A toy car's start button fills an opening in its roof, and a child may press it anywhere. A status lamp on the board below must show through it. Sizes are in mm from the floor, nose toward -y.

- Roof opening: x ±14.6, y -20.3 to 3.0, corner radius 3.9. The roof's top is at z 41, and the collar round the opening ends at z 38.3. A guide tongue at each end, x ±10.7, reaches down to z 37.2.
- Switch: at x 0, y -8.65, 6.2 square, on a board whose top is at z 23.8. Its plunger's top is at z 28.1; it makes at 0.7 with 4.5 N and must not be pushed 1.5.
- A battery cell lies under the rear edge: x ±10.25, from y -1 back, top at z 34.8.
- With the shell off, two body brackets must catch the button: x ±16 to 17.3, y -14 to -4.7, top at z 35.2.
- 30,000 a year are needed.

Dark polycarbonate lets the lamp shine through and stands up to presses; it is moulded between two plates.

The panel is 28.8 x 22.9 mm, which leaves 0.2 mm a side, with a 1.2 mm top. A flange 0.7 mm wider along the sides and round the corners stops it under the collar. Two ears reach x ±17.5, over the brackets and 2 mm above them, so they touch only when the shell is off.

A cross-shaped stem rests on the plunger, which also returns the button. Two feet straddle the switch and meet the board after 1.2 mm: past the contact point, and short of the switch's own end.

Pressed at one end, the button tilts and that end sinks about 2.4 mm. A full flange, with its underside at z 37.2, would then land on the cell. So flange and rim are cut away at both ends, 22.6 mm wide and 1.8 mm high. That clears the cell by more than 1 mm and makes room for the tongues.

The model, in CadQuery:

```python
"""Roof button. The dark roof panel is the power and start button, and the window of the roof lamp."""

from math import cos, radians, sin
import cadquery as cq

DRAFT = 1
PLAY = 0.1  # a side, between mouldings that only locate each other
CABIN_TOP = (21.1, -26.3, 34.1, 9.3)
ROOF_Z, ROOF_TOP, ROOF_EDGE, CROWN = 38.3, 41, 1.1, 8.5
PANEL = (14.4, -20.1, 2.8, 3.7)
PANEL_FLANGE = 0.7
TRAVEL = 1.2
FOOT_IN, FOOT_OUT = 4, 5.9  # the button's two feet straddle the switch and end its travel on the board
FLANGE_T, EAR_X, EAR_HALF = 1.1, 17.5, 4  # the button's flange and its two ears
RELIEF_HALF, RELIEF_H = 11.3, 1.8  # flange and rim are cut away at both ends, for the tongues and to keep the tilted button off the cell
BOARD_T = 0.8
MAIN_Z = 23
MAIN_TOP = MAIN_Z + BOARD_T
SWITCH_Y = (PANEL[1] + PANEL[2]) / 2
SWITCH_H = 2.6
PLUNGER_H = 1.7


def polar(origin, length, angle):
    return origin[0] + length * cos(radians(angle)), origin[1] + length * sin(radians(angle))


def plan(outline, z, height, inset=0):
    half, front, rear, radius = outline
    return (
        cq.Workplane("XY", origin=(0, (front + rear) / 2, z))
        .rect(2 * (half - inset), rear - front - 2 * inset)
        .extrude(height)
        .edges("|Z")
        .fillet(radius - inset)
    )


def swept(outline, side):
    """The solid whose side, drawn outwards from a corner's centre, runs all round an outline."""
    half, front, rear, radius = outline
    x, y0, y1 = half - radius, front + radius, rear - radius
    body = (
        cq.Workplane("XY", origin=(0, (y0 + y1) / 2, ROOF_Z))
        .rect(2 * x, y1 - y0)
        .extrude(ROOF_TOP - ROOF_Z)
    )
    for turn, corner, run in (
        (0, (x, y1), y1 - y0),
        (90, (-x, y1), 2 * x),
        (180, (-x, y0), y1 - y0),
        (270, (x, y0), 2 * x),
    ):
        bend = cq.Workplane("XZ").add(side).toPending().revolve(90, (0, 0, 0), (0, 1, 0))
        straight = cq.Workplane("XZ").add(side).toPending().extrude(run)
        for piece in (bend, straight):
            body = body.union(piece.rotate((0, 0, 0), (0, 0, 1), turn).translate((*corner, 0)))
    return body


def crown():
    """The roof's outer form: a round edge and a shallow curve up to the flat."""
    radius = CABIN_TOP[3]
    edge = (radius - ROOF_EDGE + PLAY, ROOF_Z)
    shoulder = polar(edge, ROOF_EDGE, 68)
    rise = (shoulder[0] + radius - CROWN) / 2, ROOF_TOP - (ROOF_TOP - shoulder[1]) / 4
    side = (
        cq.Workplane("XZ")
        .moveTo(0, ROOF_Z)
        .lineTo(radius + PLAY, ROOF_Z)
        .threePointArc(polar(edge, ROOF_EDGE, 35), shoulder)
        .threePointArc(rise, (radius - CROWN, ROOF_TOP))
        .lineTo(0, ROOF_TOP)
        .close()
        .val()
    )
    return swept(CABIN_TOP, side)


def button_relief():
    """The room under the button's front and rear rim."""
    return (
        cq.Workplane("XY", origin=(0, SWITCH_Y, ROOF_Z - FLANGE_T))
        .rect(2 * RELIEF_HALF, PANEL[2] - PANEL[1] + 2)
        .extrude(RELIEF_H, taper=5)
    )


stem_foot = MAIN_TOP + SWITCH_H + PLUNGER_H
roof = crown()
room = roof.translate((0, 0, -1.2)).intersect(plan(PANEL, ROOF_Z - 2, 5, 1.1))
ears = (
    cq.Workplane("XY", origin=(0, SWITCH_Y, ROOF_Z - FLANGE_T))
    .rect(2 * EAR_X, 2 * EAR_HALF)
    .extrude(FLANGE_T)
    .edges("|Z")
    .fillet(0.8)
)
button = (
    roof.intersect(plan(PANEL, ROOF_Z, 3))
    .union(plan(PANEL, ROOF_Z - FLANGE_T, FLANGE_T, -PANEL_FLANGE))
    .union(ears)
    .cut(room)
    .cut(button_relief())
)

# stem
for width, depth in ((2 * FOOT_OUT, 1.45), (1.3, 4)):
    button = button.union(
        cq.Workplane("XY", origin=(0, SWITCH_Y, ROOF_TOP - 1))
        .rect(width, depth)
        .extrude(MAIN_TOP + TRAVEL - ROOF_TOP + 1, taper=0.6)
    )
button = button.cut(
    cq.Workplane("XY", origin=(0, SWITCH_Y, MAIN_TOP))
    .rect(2 * (FOOT_IN + PLAY), 6)
    .extrude(stem_foot - MAIN_TOP, taper=DRAFT)
)

result = button
```
